- Joins a vacuum nozzle to the end of a thin arm, and leads the vacuum from a side fitting down into it.
- Origin: the nozzle's axis, at the face on which its shoulder seats. x points toward the arm's root.
- Nozzle: M4 thread 10 mm long, 6 mm shoulder, pointing down.
- Arm: 12 mm high from the seat's level, 6 mm thick, ending at x = 21. Its rear face is 1 mm in front of the axis. Two 3 mm pins stand 5 mm out of it: a round one at x = 26, and at x = 56 a diamond pin, relieved along x to lands 0.8 mm wide above and below. M3 threads are at x = 36 and 46. Pins and threads are all 6 mm up.
- Filter fitting: M5, 6 mm of thread, 8 mm across, lying above the arm and pointing along x.
- Load 90 N upward on the nozzle, vacuum 0.85 bar.
- 40 a year.

The load comes up 26 mm outside the first pin. Taking moments about the second, the first pin carries 90 x 56/30 = 168 N, or 168/(3 x 5) = 11 MPa on the plastic. The second, the diamond pin, carries 90 x 26/30 = 78 N on its narrow land, or 78/(0.8 x 5) = 20 MPa. Acetal bears both, machines cleanly, and keeps the arm's end light at about 16 g. So I mill it from acetal and leave it bare.

The pins carry the load, and two M3 screws with washers only clamp. Without the washers their heads would sink into the plastic.

The block is 74 x 13 x 12 mm. Behind the arm it thins to a 7 mm tongue, 40 mm long, which keeps the nozzle almost in the arm's plane.

A boss raises the M5 port to 19 mm above the seat. The 8 mm filter then clears the tongue by 2 mm. One hole drilled up from the nozzle and one in from the port meet inside, so there is no passage to plug.

CAD program (FreeCAD, mm):

```python
"""Nozzle holder. Block that turns the vacuum from the side port down into the nozzle; two dowels in its tongue take the nozzle's load.

The brief's origin lies at (-85, -103, 39) here. y points up and z to the front, so UP means the front face and FORE the underside.
"""

import FreeCAD as App
import Part
from FreeCAD import Vector

UP = Vector(0, 0, 1)
RIGHT = Vector(1, 0, 0)
FORE = Vector(0, -1, 0)
PITCH = {3: 0.5, 4: 0.7, 5: 0.8, 6: 1, 10: 1, 16: 1.5}
CLEAR = {3: 3.4, 4: 4.5, 5: 5.5, 6: 6.6}
EASY = 0.02
LEAD_IN = 0.4


def grid(xs, ys):
    return [(x, y) for x in xs for y in ys]


def at_z(points, z):
    return [Vector(x, y, z) for x, y in points]


HEAD_DOWEL = (3, 10)
CARRIAGE_FACE = 40
NOZZLE_PLATE_Y = -103
ARM_X = -64
ARM_H = 12
NOZZLE_X, NOZZLE_Z = -85, 39
GRIP_X, GRIP_H, GRIP_T, GRIP_BOSS, GRIP_BOSS_H, GRIP_TONGUE = -98, 13, 12, (-94, -75), 12, 40
GRIP_SCREWS = grid((-49, -39), [NOZZLE_PLATE_Y + ARM_H / 2])
GRIP_DOWELS = grid((-59, -29), [NOZZLE_PLATE_Y + ARM_H / 2])
GRIP_PORT = Vector(GRIP_BOSS[1], NOZZLE_PLATE_Y + GRIP_H + GRIP_BOSS_H / 2, NOZZLE_Z)
NOZZLE_THREAD = (4, 10)
FILTER_THREAD = (5, 6)


def bore(points, way, d, depth):
    """Round holes into the face that looks along way."""
    return [Part.makeCylinder(d / 2, depth, p, way * -1) for p in points]


def drill(points, way, d, depth):
    """Blind holes with the drill's point beyond their depth."""
    tips = [Part.makeCone(d / 2, 0, 0.3 * d, p - way * depth, way * -1) for p in points]
    return bore(points, way, d, depth) + tips


def seat(points, way, d, depth):
    """Fitting bores with a lead-in."""
    lead_ins = [Part.makeCone(d / 2 + LEAD_IN, d / 2, LEAD_IN, p, way * -1) for p in points]
    return bore(points, way, d, depth) + lead_ins


def slab(xs, ys, zs):
    return Part.makeBox(xs[1] - xs[0], ys[1] - ys[0], zs[1] - zs[0], Vector(xs[0], ys[0], zs[0]))


def span(size, middle=0):
    return middle - size / 2, middle + size / 2


def corners(shape, points):
    """The edges whose middles lie at the points."""
    return [e for e in shape.Edges if any(e.CenterOfMass.distanceToPoint(p) < 0.01 for p in points)]


low, high = span(GRIP_T, NOZZLE_Z)
top = NOZZLE_PLATE_Y + GRIP_H
holder = slab((GRIP_X, ARM_X + GRIP_TONGUE), (NOZZLE_PLATE_Y, top), (low, high))
holder = holder.fuse(slab(GRIP_BOSS, (top, top + GRIP_BOSS_H), (low, high))).removeSplitter()
holder = holder.makeFillet(1.75, corners(holder, at_z(grid(GRIP_BOSS, [top]), NOZZLE_Z)))
holder = holder.cut(slab((ARM_X - 0.2, ARM_X + GRIP_TONGUE), (NOZZLE_PLATE_Y, top), (CARRIAGE_FACE, high)))

nozzle = Vector(NOZZLE_X, NOZZLE_PLATE_Y, NOZZLE_Z)
holes = bore(at_z(GRIP_SCREWS, CARRIAGE_FACE), UP, CLEAR[3], GRIP_T)
holes += seat(at_z(GRIP_DOWELS, CARRIAGE_FACE), UP, HEAD_DOWEL[0] + EASY, GRIP_T)
holes += bore([nozzle], FORE, NOZZLE_THREAD[0], NOZZLE_THREAD[1] + 2)
holes += drill([nozzle], FORE, NOZZLE_THREAD[0] - PITCH[4], GRIP_PORT.y - NOZZLE_PLATE_Y + 3)
holes += bore([GRIP_PORT], RIGHT, FILTER_THREAD[0], FILTER_THREAD[1] + 1.5)
holes += drill([GRIP_PORT], RIGHT, FILTER_THREAD[0] - PITCH[5], GRIP_PORT.x - NOZZLE_X + 3)

result = holder.cut(holes).removeSplitter()
Part.show(result)
```
